- The part insulates the middle bar of a busway's pressed stack, at 1,000 V and 8 kV impulse.
- Bar: copper, 55 x 5 with full round edges, straight, 850 long. All lengths here are from its middle.
- Housing: ends at 300 each way. Inside it the next bars' copper is 1.0 from this bar's on both sides, and each bar's insulation fills half of that, with no air left.
- Beyond the part, three half-lapped passes of polyester tape, 0.375 thick in all, cover the bar up to 378. No tape may lie in the housing, where its uneven laps would be clamped.
- Creepage to the copper where part and tape meet: at least 14.
- The stack is pressed with 25 kN at assembly. The bar runs at up to 95 °C, and below 200 °C for a moment in a short circuit.
- Bar lengths vary by job, so no major tool may depend on them. 2,000 a year.

Half of the 1.0 mm between two bars is 0.5 mm, which I fill with four turns of 0.125 mm polyester film. A wound sheet lies evenly on the flat faces, where lapped tape would make ridges under the press, and a pinhole in one turn is covered by the other three. The sheet is cut to suit each job's bar, so no tool follows the length. The last edge is heat-sealed.

The ends decide the rest. If all four turns stopped together, the tape would butt against them and leave a path of only 0.375 mm to the copper. So the sheet's ends are cut in steps: the inmost turn is 670 mm long, the second stops 8 mm shorter at each end, and the outer two another 8 mm. The tape laps over both steps, which makes the path 16 mm against the 14 required. One step would give 8.

The inmost turn reaches 35 mm beyond the housing. The full thickness therefore ends 19 mm outside it, and all the tape stays clear of the clamped length.

The model, in build123d:

```python
"""Middle phase sleeve."""

from build123d import *

HOUSING_L = 600
BAR_W = 55
BAR_T = 5
TURN_T = 0.125  # a turn of class B polyester film, or a half-lapped pass of tape
FILM_TURNS = 4  # of a live bar's sleeve
SLEEVE_REACH = {"middle": 35, "outer": 22, "neutral": 17}  # of the inmost turn, beyond the housing's end
TAPE_PASSES = 3  # one fewer than the sleeve's turns: that leaves room for the tape's laps where the bars still lie close
SCARF_STEP = 8  # between the ends of two turns. Two steps lie under the tape, outside the housing: 1000 V asks for 14 of creepage
END = HOUSING_L / 2
FILM_T = FILM_TURNS * TURN_T
SCARF_L = (TAPE_PASSES - 1) * SCARF_STEP
BAR_FLAT = BAR_W - BAR_T
kind = "middle"

steps = [((k + 1) * TURN_T, k * SCARF_STEP) for k in range(TAPE_PASSES - 1)] + [(FILM_T, SCARF_L)]
with BuildPart() as film:
    for wall, setback in steps:
        with BuildSketch(Plane.XZ):
            SlotCenterToCenter(BAR_FLAT, BAR_T + 2 * wall)
            SlotCenterToCenter(BAR_FLAT, BAR_T, mode=Mode.SUBTRACT)
        extrude(amount=END + SLEEVE_REACH[kind] - setback, both=True)

result = film.part
```
